Design the bar that takes 208 A from a coil's inner winding to its terminal, at 2 A/mm² or less.

Datum: the winding's front face is y = 0, its end is z = 0 with z outward, and forward is -y. The end turn is two aluminium strips side by side, from z = 0 to -17.6. The bar is welded to both at x = 0, in a duct 10 mm deep. The terminal is an aluminium bar 30 mm wide, centred on x = -40; its end face is at z = 120, from y = -129 to -139. The joint there is welded too.

Keep clear of:
- outer windings to y = -56, with paper edges up to z = 8
- a block beyond x = 12.5, up to z = 35
- an earthed flange at z = 35, from y = 13 to -32.

Sleeving 0.5 mm thick goes on later. 1,200 a year.

Both ends are welded to aluminium, so the bar is aluminium too, in the soft conductor grade that folds well. A section of 20 x 6 mm gives 120 mm² and 1.7 A/mm². It fits the 10 mm duct and stays 2.5 mm from the block.

The bar laps the end turn by 17 mm, so the weld reaches both strips. It then turns forward at z = 12 to 18, which is 17 mm below the earthed flange. The flat run passes 4 mm above the paper edges, but the edge at the duct's outer wall, y = -10, stands under the curve of the fold: 1.9 mm from the bar, and 1.4 mm once the sleeving is on. Its upright run is 13 mm in front of the outer windings. A last fold lays it across the terminal's end face, flush with the front.

The 40 mm sideways step is cut into the flat blank, in the upright run between the folds. All three folds therefore cross a plain 20 mm strip squarely, at a 9 mm inside radius. Laser cutting and folding need no special tool for 1,200 a year.

The model, in build123d:

```python
"""Start lead left."""

from build123d import *

SIGNS = (-1, 1)  # left then right, front then rear, bottom then top
LIMB = 90
STACK = 110
WINDOW_W, WINDOW_H = 110, 330
LEG_PITCH = WINDOW_W + LIMB
CORE_Y = 40  # set back, for wiring room in front
CORE_H = WINDOW_H + 2 * LIMB
CLAMP_H = 70
CLAMP_Z = (CORE_H - CLAMP_H) / 2  # middle of the web, from the core's middle
WINDING_H = 300
TUBE_T = 2
LAYER = 8
WEDGE_T = 5
BORE_Y = STACK / 2 + WEDGE_T
SECONDARY_BUILD = TUBE_T
SECONDARY_DUCT_Y = BORE_Y + SECONDARY_BUILD + LAYER
RAIL_Y = -159  # front face
TERMINAL_T = 10
TERMINAL_PITCH = 80
TAIL_Z = 50
LEAD_W, LEAD_R = 20, 9
SECONDARY_LEAD_T, SECONDARY_LAP = 6, 17
LEAD_X = 20  # from the coil's middle
LEAD_OUT = 15  # clear of the coil's end
LEAD_REACH = CLAMP_Z + TAIL_Z - WINDING_H / 2  # from the coil's end to a terminal's
LEAD_FRONT_Y = 142
LEAD_CRANK, LEAD_CRANK_R = (46, 77), 6
LEAD_SHIFT = (LEG_PITCH - TERMINAL_PITCH) / 2 - LEAD_X
START_LEADS = [(SECONDARY_LEAD_T, SECONDARY_LAP, SECONDARY_DUCT_Y, s * LEAD_SHIFT) for s in SIGNS]


def bent(points, thickness, radius):
    """Section of a strip that follows a middle line, with the given inside radius at each corner."""
    with BuildSketch() as section:
        with BuildLine():
            FilletPolyline(points, radius=radius + thickness / 2)
        trace(line_width=thickness)
    return section.sketch


def lead(thickness, lap, duct_y, shift, cover=0):
    """From an end turn (face y = 0, coil's end z = 0) out, forward, across by shift and over a terminal's end."""
    mid, plane = -thickness / 2, duct_y - LEAD_FRONT_Y
    tail = LEAD_REACH + thickness / 2
    end = RAIL_Y - TERMINAL_T - CORE_Y + duct_y
    side = bent([(mid, -lap), (mid, LEAD_OUT), (plane, LEAD_OUT), (plane, tail), (end, tail)], thickness + 2 * cover, LEAD_R - cover)
    way = [(0, -lap), (0, LEAD_CRANK[0]), (shift, LEAD_CRANK[1]), (shift, tail + thickness)]
    crank = bent(way, LEAD_W + 2 * cover, LEAD_CRANK_R - cover) if shift else None
    with BuildPart() as bar:
        extrude(Plane.YZ * side, amount=abs(shift) + LEAD_W / 2 + cover, both=True)
        if shift:
            extrude(Plane.XZ * crank, amount=-end, both=True, mode=Mode.INTERSECT)
    return bar.part


result = lead(*START_LEADS[0])
```
